Main body of a four-jaw scroll chuck on a rotary axis. Heights are from its back face; angles run anticlockwise from jaw 1, seen from the front.

- Back plate: 100 mm, spigot 71.98 x 3 mm; three M8 on 84 mm at 15, 135, 255°.
- Jaws: every 90°, each in its own guide, 14.95 mm wide, tooth tips at 37 mm. Side grooves from 43 to 51 mm leave a 7 mm neck.
- Scroll: bore 35, outside 69.6, from 25.5 to 39.8 mm; inside its bevel teeth the back lies at 29 mm.
- Pinions: 45 and 225°, axes at 21 mm. Pivot 7.95 mm, radius 13 to 23; head 19.95 mm, out to 49.
- Pinion retaining pins: 3.9 mm, M5 at the rear, 42 mm out, 9.6 mm anticlockwise of the pinion axis, reaching 29 mm.
- Cover: 69.7 mm, from 5.5 to 8.5 mm; three M3 on 29 mm, angles as the M8. Its sleeve, bore 35.5, outside 42, runs round the hub to 28.95 mm and keeps the scroll on its seat.
- Grip 2.5 kN per jaw, up to 75 mm; side cuts 250 N, checked at 300 N.
- Chips, coolant mist.
- 1,000 yearly, no patterns.

Everything in the chuck takes its position from this body, so the features that centre it are cut together. The 72 mm recess and the 34.96 mm hub for the scroll both open to the rear and are turned in one set-up. The stock is continuously cast iron bar, which needs no pattern.

The body is 100 mm across, like the back plate, and 55 mm long. A 70 mm cavity leaves a 15 mm rim, which holds the M8 threads and the pinion heads. The pinions' inner pivots run in the hub, so both ends are supported.

Two crossing slots, 15 mm wide, guide the jaws. Tongues 3 mm proud and 7.95 mm high fill the jaw grooves with 0.05 mm of play. Grip at the jaw tips acts 75 - 38.4 = 36.6 mm ahead of the scroll, a tilting moment of 2.5 kN x 36.6 mm = 92 N m, which the tongues resist. The slots are open at both ends for a T-slot cutter.

One to four dots in the guide floors show which jaw goes where.

CAD program (CadQuery, mm):

```python
"""Chuck body."""

import math

import cadquery as cq

PLAY = 0.05  # running fits
EDGE = 0.5
BREAK = 0.3  # cut edges that a hand meets
THREAD_PITCH = {3: 0.5, 4: 0.7, 5: 0.8, 6: 1, 8: 1.25}
CHUCK_D = 100
CHUCK_L = 55
CHUCK_BORE = 22
CHUCK_EDGE = 1
RECESS_D, RECESS_H, MOUNT_CIRCLE, MOUNT_ANGLE, MOUNT_TAP = 72, 3.5, 84, 15, 13  # plain back 100, three M8
CAVITY_D = 70
HUB_D = 35
HUB_Z = 8.5
COVER_CIRCLE = 29
COVER_TAP = 6
SCROLL_PLAY = 0.04
JAWS, GUIDE_W, GUIDE_NECK, GUIDE_FLOOR = 4, 15, 9, 35.5
JAW_Z = 37
TOOTH_H = 3
GROOVE_Z = 6
GROOVE_W = 8
DOT_D, DOT_DEPTH, DOT_PITCH = 2, 0.4, 3  # one to four dots number each jaw and the floor of its guide
CAVITY_TOP = JAW_Z + TOOTH_H - 0.15
PINION_Z = 21
PINION_ANGLE = 45
PINION_D = 20
PINION_MOUTH = 22.6  # the countersink breaks the bore's edge all round the curved rim
TOE = 23
PIVOT_D = 8
PIN_AT = 42
PIN_OFF = 9.6
PIN_THREAD = 6
PIN_L = 28
PIN_TAP, PIN_HOLE, PIN_HOLE_DEPTH = PIN_THREAD + 2, 4.2, PIN_L + 2


def polar(r, angle):
    return r * math.cos(math.radians(angle)), r * math.sin(math.radians(angle))


def drill_depth(size, depth):
    return depth + 3 * THREAD_PITCH[size]


def tapped(places, size, depth):
    """Blind threads over their core holes, up from each of the places."""
    thread = places.circle(size / 2).extrude(depth)
    core = places.circle((size - THREAD_PITCH[size]) / 2).extrude(drill_depth(size, depth))
    return thread.union(core)


TONGUE_FROM, TONGUE_TO = JAW_Z + GROOVE_Z + PLAY / 2, JAW_Z + GROOVE_Z + GROOVE_W - PLAY / 2
GUIDE_DOTS = [polar(CHUCK_D / 2 - (k + 1) * DOT_PITCH, 360 * n / JAWS) for n in range(JAWS) for k in range(n + 1)]
CHUCK_BODY = [
    (CHUCK_BORE / 2, HUB_Z),
    ((HUB_D - SCROLL_PLAY) / 2, HUB_Z),
    ((HUB_D - SCROLL_PLAY) / 2, CAVITY_TOP),
    (CAVITY_D / 2, CAVITY_TOP),
    (CAVITY_D / 2, RECESS_H),
    (RECESS_D / 2, RECESS_H),
    (RECESS_D / 2, EDGE),
    (RECESS_D / 2 + EDGE, 0),
    (CHUCK_D / 2 - EDGE, 0),
    (CHUCK_D / 2, EDGE),
    (CHUCK_D / 2, CHUCK_L - CHUCK_EDGE),
    (CHUCK_D / 2 - CHUCK_EDGE, CHUCK_L),
    (CHUCK_BORE / 2, CHUCK_L),
]

body = cq.Workplane("XZ").polyline(CHUCK_BODY).close().revolve(360, (0, 0, 0), (0, 1, 0))

# jaw guides, with a tongue on each wall and broken top edges
guide_side = [
    (GUIDE_W / 2, GUIDE_FLOOR),
    (GUIDE_W / 2, TONGUE_FROM),
    (GUIDE_NECK / 2, TONGUE_FROM),
    (GUIDE_NECK / 2, TONGUE_TO),
    (GUIDE_W / 2, TONGUE_TO),
    (GUIDE_W / 2, CHUCK_L - BREAK),
    (GUIDE_W / 2 + BREAK, CHUCK_L),
]
guide = (
    cq.Workplane("XZ")
    .polyline(guide_side + [(-x, z) for x, z in reversed(guide_side)])
    .close()
    .extrude(CHUCK_D, both=True)
)
body = body.cut(guide).cut(guide.rotate((0, 0, 0), (0, 0, 1), 90))

# guide edges on the rim
body = (
    body.edges("|Z")
    .filter(lambda e: e.Center().z > GUIDE_FLOOR and math.hypot(e.Center().x, e.Center().y) > CHUCK_D / 2 - 0.01)
    .chamfer(BREAK)
)

dots = cq.Workplane("XY", origin=(0, 0, GUIDE_FLOOR)).pushPoints(GUIDE_DOTS).circle(DOT_D / 2).extrude(-DOT_DEPTH)
body = body.cut(dots)

# pinion bores, each with its pivot hole and countersunk mouth
pinion = (
    cq.Workplane("XZ", origin=(0, 0, PINION_Z))
    .polyline([
        (0, 0),
        (0, PIVOT_D / 2),
        (TOE, PIVOT_D / 2),
        (TOE, PINION_D / 2),
        (CHUCK_D / 2 - (PINION_MOUTH - PINION_D) / 2, PINION_D / 2),
        (CHUCK_D / 2, PINION_MOUTH / 2),
        (CHUCK_D, PINION_MOUTH / 2),
        (CHUCK_D, 0),
    ])
    .close()
    .revolve(360, (0, 0, 0), (1, 0, 0))
)
for a in (0, 180):
    body = body.cut(pinion.rotate((0, 0, 0), (0, 0, 1), PINION_ANGLE + a))

# pinion retaining pins
pins = (
    cq.Workplane("XY")
    .transformed(rotate=(0, 0, PINION_ANGLE))
    .pushPoints([(PIN_AT, PIN_OFF), (-PIN_AT, -PIN_OFF)])
)
body = body.cut(tapped(pins, 5, PIN_TAP))
body = body.cut(pins.circle(PIN_HOLE / 2).extrude(PIN_HOLE_DEPTH))

# mounting and cover screws
mount = cq.Workplane("XY").polarArray(MOUNT_CIRCLE / 2, MOUNT_ANGLE, 360, 3)
body = body.cut(tapped(mount, 8, MOUNT_TAP))
cover = cq.Workplane("XY", origin=(0, 0, HUB_Z)).polarArray(COVER_CIRCLE / 2, MOUNT_ANGLE, 360, 3)
body = body.cut(tapped(cover, 3, COVER_TAP))

result = body
```
